Smallest wheel in the rotor drive of a toy quadcopter, on the motor's shaft. Datum: the shaft's axis, with z 0 at 0.8 above the motor's face.
- Shaft: knurled, 1.0 in diameter, ending at z 2.2. The motor's nose reaches z -0.3.
- Mating gear: acetal, 28 teeth, module 0.3, 20°, profile shift -0.3, at 5.7 centres, with teeth from z 0.5 to 2.5. It is slid down into mesh from above.
- Reduction 2.8 to 1.
- Torque up to 1.2 mN m; up to 63,000 rpm without load.
- A ceiling lies at z 3.1. Over the shaft's axis it has a dimple up to z 3.3, 1.6 across at its floor, as room for a gate's vestige.
- Its height on the shaft must come right without a gauge.
- 800,000 a year.

Running against acetal at this speed asks for a different plastic, and PA6 pairs well with it. At this volume it is injection moulded.

The ratio gives 10 teeth. A profile shift of +0.3 balances the gear's -0.3 at the given centres and thickens the roots of so small a wheel. The tooth force is 1.2 / 1.5 = 0.8 N, which over a 2 mm face makes about 5 MPa at the root.

The wheel is 2.8 long, so it overlaps the gear by 0.5 below and 0.3 above. Over the top 0.3 the teeth are 0.2 thinner and lower, and the gear finds its way in.

The bore is 0.97, a press of 0.03 on the shaft, and blind at 2.2. Pressed until the shaft bottoms, the pinion is at its right height. That leaves 0.6 of solid top, which also takes the gate.

The part in FreeCAD (millimetres):

```python
"""Pinion."""

import FreeCAD as App
import Part
from FreeCAD import Vector
from math import acos, cos, pi, radians, sin, tan

LEAD_IN = 0.3
MODULE = 0.3
PINION_TEETH = 10
SHIFT = 0.3  # plus on the pinion, minus on the gear
PINION_THINNING = 0.02  # with the gear's, the backlash
DEDENDUM = 1.4  # modules
POINTING = 0.2  # thinner and lower at the ends that slide into mesh
PINION_Z = 24
PINION_W = 2.8
SHAFT_PRESS = 0.03  # of the wheels on their knurls' mean size; the ridges bite 0.1 more and are not drawn
MOTOR_FACE = 23.2
MOTOR_SHAFT_D = 1
MOTOR_SHAFT_OUT = 3


def pilot_hole(d, depth):
    """A cored hole for a screw or a shaft, with a lead-in at its mouth."""
    mouth = Part.makeCone(d / 2 + 0.15, d / 2, LEAD_IN)
    bore = Part.makeCylinder(d / 2, depth - LEAD_IN, Vector(0, 0, LEAD_IN))
    return mouth.fuse(bore)


def gear_outline(teeth, shift, thinning, phase, less=0, z=0):
    """Involute teeth of 20 degrees, made thinner and lower by less; the first stands phase pitches from +x."""
    pressure, pitch_r = radians(20), MODULE * teeth / 2
    base, tip, root = pitch_r * cos(pressure), pitch_r + MODULE * (1 + shift) - less, pitch_r - MODULE * (DEDENDUM - shift)
    half = (MODULE * (pi / 2 + 2 * shift * tan(pressure)) - thinning - less) / (2 * pitch_r) + tan(pressure) - pressure
    start = max(base, root)
    flank = [(r, half - tan(acos(base / r)) + acos(base / r)) for r in (start, (start + tip) / 2, tip)]
    foot = flank[0][1]

    def polar(r, a):
        return Vector(r * cos(a), r * sin(a), z)

    edges = []
    for k in range(teeth):
        at, step = 2 * pi * (k + phase) / teeth, 2 * pi / teeth
        rising = [polar(r, at - a) for r, a in flank]
        falling = [polar(r, at + a) for r, a in reversed(flank)]
        if root < base:
            edges.append(Part.makeLine(polar(root, at - foot), rising[0]))
        edges.append(Part.Arc(*rising).toShape())
        edges.append(Part.makeLine(rising[-1], falling[0]))
        edges.append(Part.Arc(*falling).toShape())
        if root < base:
            edges.append(Part.makeLine(falling[-1], polar(root, at + foot)))
        edges.append(Part.makeLine(polar(root, at + foot), polar(root, at + step - foot)))
    return Part.Wire(edges)


def make_pinion():
    """Pressed on until the motor's shaft meets the bore's floor."""
    teeth = (PINION_TEETH, SHIFT, PINION_THINNING, 0)
    straight = PINION_W - LEAD_IN
    pinion = Part.Face(gear_outline(*teeth)).extrude(Vector(0, 0, straight))
    pointed = Part.makeLoft([gear_outline(*teeth, z=straight), gear_outline(*teeth, POINTING, PINION_W)], True, True)
    bore = pilot_hole(MOTOR_SHAFT_D - SHAFT_PRESS, MOTOR_FACE + MOTOR_SHAFT_OUT - PINION_Z)
    return pinion.fuse(pointed).cut(bore)


result = make_pinion()
Part.show(result)
```
